A three-mesh drive has two intermediate gears on parallel fixed pins, 8.0 mm apart. One design must serve both places. Datum: the gear's back face, on its axis.

- Pins: 1.9 mm, ABS; 3.1 mm between end stops, 0.2 mm of it for play.
- First place: driven 3:1 by an 8-tooth pinion, module 0.5, 20°, shift +0.4, at 8.0 mm; mating face 0 to 2 mm.
- Second place: back face 1.7 mm further along; driven 3:1 by the first gear.
- The second gear also drives a 40-tooth gear at 16.0 mm, which may come 0.15 mm closer. That gear's tips are 10.75 mm from its axis.
- The gears must not rub on each other.
- Stalled torque 5.0 mN m; up to 240 rpm; dry; up to 50 °C.
- 10,000 a year.

Each place needs a 24-tooth wheel, and the first also needs an 8-tooth pinion. One moulding with both serves twice; in the second place the pinion idles. Injection-moulded acetal suits dry running on ABS pins.

The wheel is 1.2 mm thick and the whole gear 2.9 mm long. With the second gear 1.7 mm further along, the wheels pass 0.5 mm apart and the first pinion covers the second wheel fully. The bore is 2.0 mm, with 0.1 mm of running play.

The pinion is shifted +0.4 module for stronger roots and the wheel −0.4 to match. The wheel's tooth gaps are cut deep, to 5.05 mm from the axis. The 40-tooth gear then has 16 − 10.75 − 5.05 = 0.2 mm of clearance, enough for the 0.15 mm it may come closer.

At stall the wheel carries 5.0 / 6 = 0.83 N.

A dimple 0.3 mm deep in the back holds the gate mark below the running face.

The part in CadQuery (millimetres):

```python
"""Twin gear."""

import math
import cadquery as cq

LEAD_IN = 0.3
MODULE, PRESSURE_ANGLE, BACKLASH, ROOT_R = 0.5, 20, 0.1, 0.15
PINION_TEETH = 8
WHEEL_TEETH = 24
PINION_SHIFT, PINION_ADDENDUM = 0.4, 0.9  # the wheels take the opposite shift
WHEEL_DEDENDUM = 1.5
WHEEL_FACE = 1.2
WHEEL_GAP = 0.5
GEAR_LEVEL = WHEEL_FACE + WHEEL_GAP  # the second gear's back face lies so much further along than the first's
TWIN_FACE = WHEEL_FACE + GEAR_LEVEL
GEAR_BORE = 2
DIMPLE_R, DIMPLE_D, DIMPLE_DEPTH = 2.6, 1.8, 0.3  # a twin gear's pin gate tears off in this dimple


def polar(r, degrees):
    return r * math.cos(math.radians(degrees)), r * math.sin(math.radians(degrees))


def involute_gear(teeth, shift=0, addendum=1, dedendum=1.25):
    """Outline of a spur gear with a tooth on +x; it gives half of the mesh's backlash."""
    alpha = math.radians(PRESSURE_ANGLE)
    pitch = MODULE * teeth / 2
    base, root, tip = pitch * math.cos(alpha), pitch + MODULE * (shift - dedendum), pitch + MODULE * (shift + addendum)
    thickness = MODULE * (math.pi / 2 + 2 * shift * math.tan(alpha)) - BACKLASH / 2

    def half_angle(r):
        roll = math.acos(min(base / r, 1))
        return math.degrees(thickness / (2 * pitch) + math.tan(alpha) - alpha - math.tan(roll) + roll)

    start, step = max(base, root + ROOT_R), 360 / teeth
    foot = half_angle(start) + math.degrees(ROOT_R / root)
    radii = [start + (tip - start) * (k / 4) ** 1.5 for k in range(5)]
    gear = cq.Sketch()
    for middle in (k * step for k in range(teeth)):
        for way in (-1, 1):
            gear.spline([polar(r, middle + way * half_angle(r)) for r in radii])
            flank = middle + way * half_angle(start)
            if root + ROOT_R < start:
                gear.segment(polar(root + ROOT_R, flank), polar(start, flank))
            gear.edge(
                cq.Edge.makeTangentArc(
                    cq.Vector(polar(root + ROOT_R, flank)),
                    cq.Vector(polar(-1, flank)),
                    cq.Vector(polar(root, middle + way * foot)),
                )
            )
        gear.arc((0, 0), tip, middle - half_angle(tip), 2 * half_angle(tip))
        gear.arc((0, 0), root, middle + foot, step - 2 * foot)
    return gear.assemble()


wheel = (
    cq.Workplane("XY")
    .placeSketch(involute_gear(WHEEL_TEETH, -PINION_SHIFT, dedendum=WHEEL_DEDENDUM))
    .extrude(WHEEL_FACE)
    .rotate((0, 0, 0), (0, 0, 1), 180 / WHEEL_TEETH)
)
pinion = (
    cq.Workplane("XY")
    .placeSketch(involute_gear(PINION_TEETH, PINION_SHIFT, PINION_ADDENDUM))
    .extrude(TWIN_FACE)
)
bore = cq.Workplane("XY").circle(GEAR_BORE / 2).extrude(TWIN_FACE)
dimple = cq.Workplane(
    obj=cq.Solid.makeCone(DIMPLE_D / 2, (DIMPLE_D - DIMPLE_DEPTH) / 2, DIMPLE_DEPTH, cq.Vector(DIMPLE_R, 0, 0))
)
twin = (
    wheel.union(pinion)
    .cut(bore)
    .faces("<Z")
    .edges(cq.selectors.NearestToPointSelector((0, 0, 0)))
    .chamfer(LEAD_IN / 3)
    .cut(dimple)
)

result = twin
```
